This is the plate under the cushion of a powered leg rest; 150 are needed a year. The datum is the knee axis at mid-width, and the plate's top lies 18 mm above it. Below, it joins a steel frame: two lengthwise side plates with outer faces at 144 mm, which end at 312, a 40 x 30 tube across at 45, and the leg actuator's two crank plates, which are welded to the tube as well, stand either side of a line 55 to the right and reach to 82. The cushion above has a 12 mm plywood board with M6 inserts at 110 and 300 mm, each 100 to either side. It starts at 24, set back to 52 in the middle, is 260 wide to each side at 80, and narrows to 240 at 272 and to 186 at its end, at 383. A plastic shell closes the underside. Its side walls lean inward by 20 degrees, and it is fixed by M4 screws at 72 and 248 mm, 189 out and 1.5 above the knee axis. A person may put 85 kg on the far end. The plate should not show from above at the sides and the foot end.

With the frame carrying the bending up to 312 mm, the pan there only has to spread the cushion's load and hold the shell. Its last 48 mm overhang the side plates. 85 kg at the cushion's end, 71 mm past them, bend it with 59 N m: even without help from the cushion's board, that is about 123 MPa on average across its 320 mm, against 355 for S355. That allows 3 mm sheet; I choose S355, laser-cut and folded.

It is 336 mm long and 352 wide, and narrows to 280 at the foot end, so the cushion hides it at the sides and the foot end. A window of 140 x 200 mm between the four cushion screws takes out about 0.6 kg where nothing is fastened.

The shell hangs on four tabs, 24 mm wide, folded by 110 degrees so that they lie flat against its leaning walls. Each grows from an ear that stands 10 mm out from the edge, which keeps the bend clear of the plate's outline. Three millimetres would give M4 only four turns of thread, so the tabs have 6 mm holes for blind rivet nuts.

The model, in build123d:

```python
"""Leg pan."""

import math
from collections import namedtuple
from build123d import *

Ear = namedtuple("Ear", "x y r")
UP = (0, 0, 1)
FORE = (1, 0, 0)
LEFT = (0, 1, 0)
SIDES = (-1, 1)  # right first
PAN = 3
CLEAR = {3: 3.4, 4: 4.5, 5: 5.5, 6: 6.6, 8: 9, 10: 11}
RIVET_NUT = {4: (6, 9, 6), 6: (9, 11, 8)}  # hole, length as set in a wall of 3, length of its thread
SHELL_LEAN = 20
SHELL_TAB = (24, 17)
SHELL_SCREW_DOWN = 9
LEG_TOP = 18
LEG_PAN = [(24, 176), (275, 176), (360, 140)]
LEG_SHELL_TAB_Y = 186
LEG_SHELL_SCREWS = (72, 248)
LEG_SCREWS = [(110, 100), (300, 100)]


def at(point, normal=UP, across=None):
    return Location(Plane(origin=point, z_dir=normal, x_dir=across))


def both_sides(points):
    return [(x, side * y) for x, y in points for side in SIDES]


def whole(half):
    """A plan from the corners of its left half, rear to front."""
    return [(x, -y, *r) for x, y, *r in half] + half[::-1]


def outline(corners):
    rings = [(Vector(c[0], c[1]), c.r if isinstance(c, Ear) else 0) for c in corners]
    lines = []
    for (a, ra), (b, rb) in zip(rings, rings[1:] + rings[:1]):
        out = (b - a).normalized().rotate(Axis.Z, -math.degrees(math.acos((ra - rb) / (b - a).length)))
        lines.append((a + out * ra, b + out * rb))
    with BuildSketch() as sketch:
        with BuildLine():
            for (start, end), (following, _) in zip(lines, lines[1:] + lines[:1]):
                Line(start, end)
                if (following - end).length > 1e-6:
                    TangentArc(end, following, tangent=end - start)
        make_face()
        for corner in corners:
            if len(corner) == 3 and not isinstance(corner, Ear):
                fillet(sketch.vertices().sort_by_distance((*corner[:2], 0))[0], corner[2])
    return sketch.sketch if sketch.face().normal_at().Z > 0 else Sketch([-sketch.face()])


def flange(thickness, width, angle, length, corner=0, radius=None):
    """A tab that leaves a sheet's top edge along X and folds down; inside radius = thickness, unless given."""
    with BuildPart() as tab:
        with BuildSketch(Plane.YZ):
            Rectangle(width, thickness, align=(Align.CENTER, Align.MAX))
        revolve(axis=Axis((0, 0, -thickness - (radius or thickness)), LEFT), revolution_arc=angle)
        way = Vector(FORE).rotate(Axis.Y, angle)
        extrude(tab.faces().filter_by(GeomType.PLANE).sort_by(lambda f: f.normal_at().dot(way))[-1], length)
        if corner:
            fillet(tab.faces().sort_by(lambda f: f.center().dot(way))[-1].edges().sort_by(SortBy.LENGTH)[:2], corner)
    return tab.part


def drill(d, depth):
    Cylinder(d / 2, depth, align=(Align.CENTER, Align.CENTER, Align.MAX), mode=Mode.SUBTRACT)


def through(d, *points):
    with Locations(*points):
        Hole(d / 2)


def tab_place(x, y, top, side):
    return at((x, side * y, top), UP, (0, side, 0))


def pan_with_ears(half, ears):
    """The flat of a pan: half its plan, and (x, reach, width) of each ear that carries a tab."""
    with BuildSketch() as flat:
        add(outline(whole(half)))
        for x, reach, wide in ears:
            with Locations((x, 0)):
                Rectangle(wide, 2 * reach)
    return flat.sketch


def shell_wall(tab_y, top, z):
    """How far out a shell's side wall lies at that height: it rests on the pan's leaning tabs."""
    lean = math.radians(SHELL_LEAN)
    return tab_y + 2 * PAN / math.cos(lean) + (z - top + 2 * PAN) * math.tan(lean)


def shell_screws(xs, tab_y, top):
    """On the outside of each leaning tab, pointing out."""
    lean = math.radians(SHELL_LEAN)
    z = top - 2 * PAN - 2 * PAN * math.sin(lean) - SHELL_SCREW_DOWN * math.cos(lean)
    return [at((x, side * shell_wall(tab_y, top, z), z), (0, side * math.cos(lean), -math.sin(lean))) for x in xs for side in SIDES]


def shell_tabs(xs, tab_y, top):
    with Locations(*[tab_place(x, tab_y, top, side) for x in xs for side in SIDES]):
        add(flange(PAN, SHELL_TAB[0], 90 + SHELL_LEAN, SHELL_TAB[1], 4))
    with Locations(*shell_screws(xs, tab_y, top)):
        drill(RIVET_NUT[4][0], PAN)


with BuildPart() as pan:
    extrude(Pos(0, 0, LEG_TOP) * pan_with_ears([(*corner, 12) for corner in LEG_PAN], [(x, LEG_SHELL_TAB_Y, SHELL_TAB[0]) for x in LEG_SHELL_SCREWS]), -PAN)
    shell_tabs(LEG_SHELL_SCREWS, LEG_SHELL_TAB_Y, LEG_TOP)
    with BuildSketch():
        with Locations((205, 0)):
            RectangleRounded(140, 200, 30)
    extrude(amount=20, mode=Mode.SUBTRACT)
    through(CLEAR[6], *both_sides(LEG_SCREWS))

result = pan.part
```
